A roller brush is built on a square aluminium tube, 30 × 30 × 2 mm. One plug in each end connects it to its shafts; the same plug should serve both.

Depths are from the tube's end.
- Brush segments with 50 mm hubs and, at one end, a spring of 43 × 50 mm pushing with 33 N sit on the tube and must be kept on it.
- Drive end: a steel dog, 17.7 mm square, enters to a depth of 12 mm. It must be able to slide and tilt. A 3 mm pin crosses the tube at 21 mm.
- Idle end: a steel shaft, 18.08 mm square, is pressed in to a depth of 25 mm; its shoulder stops 3 mm outside the tube. A 3 mm pin crosses tube and shaft at 4.5 mm.
- Torque 5.7 N m, peaks of 11 N m, at 300 rpm.
- Always wet, never greased.
- 300 a year.

The dog slides and tilts in this plug without grease, in water, so I choose acetal: it runs dry against steel and does not corrode between the steel and the aluminium tube.

The body is 26.08 mm square, a light press in the tube's 26 mm, and 28 mm long, so it supports the idle shaft over its full depth. The bore of an extruded tube can be a few tenths of a millimetre off, which would leave the plug loose or squeeze its hole onto the dog. So the bore of each batch of tube is measured first, and the body is milled 0.08 mm larger than that; 26.08 mm holds only for a bore of 26 mm. Flat sides pass the torque to the tube, and the pins only hold endways. An 18 mm square hole gives the dog 0.3 mm of play and the idle shaft a press fit. At 11 N m the dog presses on the hole with about 9 MPa, little for acetal.

Outside, a round rim of 50 mm, as wide as the hubs, keeps segments and spring on. Its 3 mm of thickness meet the idle shaft's shoulder.

Every plug has both pin holes, at 4.5 and 21 mm, so there is one part to make and stock. It is milled from bar and the square is broached.

CAD program (build123d, mm):

```python
"""Core plug. z = 0 is the core's end; its rim keeps spring and segments on. It is drilled for either end."""

from build123d import *

SEGMENT_HUB = 50
CORE = 30
CORE_WALL = 2
CORE_PIN_D, CORE_PINS = 3, {-1: 21, 1: 4.5}  # cross pins, from the core's ends: behind the dog, and through the idle stub
CORE_PLUG, CORE_PLUG_L, CORE_RIM, CORE_RIM_T, SQUARE = CORE - 2 * CORE_WALL + 0.08, 28, SEGMENT_HUB, 3, 18  # a plug with a square hole in each end


def fore(x, y, z):
    return Pos(x, y, z) * Rot(0, 90, 0)


with BuildPart() as plug:
    with BuildSketch():
        RectangleRounded(CORE_PLUG, CORE_PLUG, 2)
    extrude(amount=-CORE_PLUG_L)
    with BuildSketch():
        Circle(CORE_RIM / 2)
    extrude(amount=CORE_RIM_T)
    Box(SQUARE, SQUARE, 3 * CORE_PLUG_L, mode=Mode.SUBTRACT)
    with Locations(*[fore(0, 0, -deep) for deep in CORE_PINS.values()]):
        Hole(CORE_PIN_D / 2)

result = plug.part
```
